Three legs of a levelling instrument end in 8 mm balls that rest in seats in its foot; this part must press each ball down with about 45 N and keep the foot on when the instrument is carried. From the foot's centre and flat top face, the balls lie at (±46, −30) and (0, 50) mm with their centres 2.3 mm below the face. Above each ball is a 4.6 mm neck, then an 8 mm shank, and the legs are already in the body when this part goes on from below. It lies on the top face, inside corners at (±52.5, −45.5), (±61.5, −30) and (±10, 66). A stiff plate clamps it from above up to 16 mm from each leg's axis, with M2 screws at (±27, −38), (±40, −7) and (±17, 35). The centre stays open, 16 mm across, for a light beam. The legs tip 3 degrees, in rain. Yearly need: 4,000.

One flat sheet can be all three springs. It is laser-cut from 0.8 mm spring-hard 301, which needs no bending and stands the rain. A tongue 24 mm wide reaches out to each ball, freed by 1.5 mm slits from a root 16 mm away.

Each tongue has a keyhole. Its 8.8 mm hole passes the ball, and its slot is 5.9 mm wide. That width meets the ball 2.7 mm above its centre, 0.4 mm above the foot, so screwing the foot on bends the tongue by 0.4 mm. A plain strip would give 3EI/L³ × 0.4 = 58 N; the keyhole softens it to an estimated 45 N, to be tested. The root then sees 45 × 16 / 2.56 = 280 MPa, well within spring-hard 301.

All three keyholes point the same way, so the sheet goes up over the balls and locks with one slide of 4.6 mm. An 18 mm hole clears the beam.

The part in FreeCAD (millimetres):

```python
"""Keeper."""

import math
import FreeCAD as App
import Part
from FreeCAD import Vector

FOOT = [(52.5, -45.5), (61.5, -30), (10, 66), (-10, 66), (-61.5, -30), (-52.5, -45.5)]
FOOT_TOP = 12.5
LEG_X, LEG_Y, FIXED_Y = 46, -30, 50
DRIVEN_LEGS = [(-LEG_X, LEG_Y), (LEG_X, LEG_Y)]
LEGS = [*DRIVEN_LEGS, (0, FIXED_Y)]
LEG_D = 8
BALL_Z = 10.2
KEEPER_SCREWS = [(side * x, y) for x, y in ((27, -38), (40, -7), (17, 35)) for side in (-1, 1)]
KEEPER_T = 0.8
KEEPER_BEND = 0.4
TONGUE_R = 12
TONGUE_ROOT = 16


def outline(points):
    """A face through (u, v) corners; (u, v, r) is rounded, and (u, v, "arc") lies on an arc between its neighbours."""
    spots, edges, ends = [Vector(p[0], p[1], 0) for p in points], [], []
    for k, (point, here) in enumerate(zip(points, spots)):
        if len(point) == 3 and point[2] != "arc":
            back = (spots[k - 1] - here).normalize()
            on = (spots[(k + 1) % len(spots)] - here).normalize()
            half = math.acos(back.dot(on)) / 2
            reach = point[2] / math.tan(half)
            middle = (back + on).normalize() * (point[2] / math.sin(half) - point[2])
            ends.append([here + back * reach, here + middle, here + on * reach])
        else:
            ends.append([here])
    for k, point in enumerate(points):
        after = (k + 1) % len(points)
        if len(ends[k]) == 3:
            edges.append(Part.Arc(*ends[k]).toShape())
        if point[-1] == "arc":
            edges.append(Part.Arc(ends[k - 1][-1], spots[k], ends[after][0]).toShape())
        elif points[after][-1] != "arc":
            edges.append(Part.LineSegment(ends[k][-1], ends[after][0]).toShape())
    return Part.Face(Part.Wire(edges))


def plate(points, place=App.Placement()):
    """The outline at a place, as thick as the keeper."""
    return outline(points).extrude(Vector(0, 0, KEEPER_T)).transformed(place.toMatrix())


def rect(u0, u1, v0, v1):
    return [(u0, v0), (u1, v0), (u1, v1), (u0, v1)]


def grown(points, by):
    """A counter-clockwise polygon with every side moved outward."""
    spots = [Vector(x, y, 0) for x, y in points]
    moved = []
    for k, here in enumerate(spots):
        a = (here - spots[k - 1]).normalize()
        b = (spots[(k + 1) % len(spots)] - here).normalize()
        corner = here + Vector(a.y + b.y, -a.x - b.x, 0) * (by / (1 + a.dot(b)))
        moved.append((corner.x, corner.y))
    return moved


def rounded(points, r):
    return [(*point[:2], r) for point in points]


KEEPER_BORE = 2.4
KEEPER_SLOT, KEEPER_SHIFT = round(2 * math.sqrt((LEG_D / 2) ** 2 - (FOOT_TOP + KEEPER_BEND - BALL_Z) ** 2), 1), 4.6


def keyhole(x, y):
    """The slot that holds a leg's ball down, and the hole through which the ball comes."""
    w, r = KEEPER_SLOT / 2, LEG_D / 2 + 0.4
    neck = KEEPER_SHIFT - math.sqrt(r * r - w * w)
    return [(x - w, y - 0.3), (x, y - 0.3 - w, "arc"), (x + w, y - 0.3), (x + w, y + neck), (x, y + KEEPER_SHIFT + r, "arc"), (x - w, y + neck)]


KEEPER = rounded(grown(FOOT, -2), 3)
AT_LEGS = [App.Placement(Vector(x, y, 0), App.Rotation(Vector(0, 0, 1), math.degrees(math.atan2(y, x)))) for x, y in LEGS]  # x points outward
TONGUE_SLIT, KEEPER_CORNER, KEEPER_HOLE = 1.5, rect(-5, 30, -25, 25), 18
TONGUE = [(-TONGUE_ROOT, -TONGUE_R), (0, -TONGUE_R), (TONGUE_R, 0, "arc"), (0, TONGUE_R), (-TONGUE_ROOT, TONGUE_R)]


def slit(side):
    """The slit along one side of a tongue, round at the root and open at the plate's cut corner."""
    middle, r = side * (TONGUE_R + TONGUE_SLIT / 2), TONGUE_SLIT / 2
    root, mouth = r - TONGUE_ROOT, -2
    return [(mouth, middle - r), (mouth, middle + r), (root, middle + r), (root - r, middle, "arc"), (root, middle - r)]


def make_keeper():  # a spring plate, as in a tribrach: three tongues press the balls into their seats and hold the foot on
    keeper = plate(KEEPER)
    keeper = keeper.cut([plate(KEEPER_CORNER, place) for place in AT_LEGS])
    keeper = keeper.fuse([plate(TONGUE, place) for place in AT_LEGS]).removeSplitter()
    holes = [plate(slit(side), place) for place in AT_LEGS for side in (-1, 1)]
    holes += [plate(keyhole(*at)) for at in LEGS]
    holes += [Part.makeCylinder(KEEPER_BORE / 2, KEEPER_T, Vector(x, y, 0)) for x, y in KEEPER_SCREWS]
    holes.append(Part.makeCylinder(KEEPER_HOLE / 2, KEEPER_T))
    return keeper.cut(holes).removeSplitter()


result = make_keeper()
Part.show(result)
```
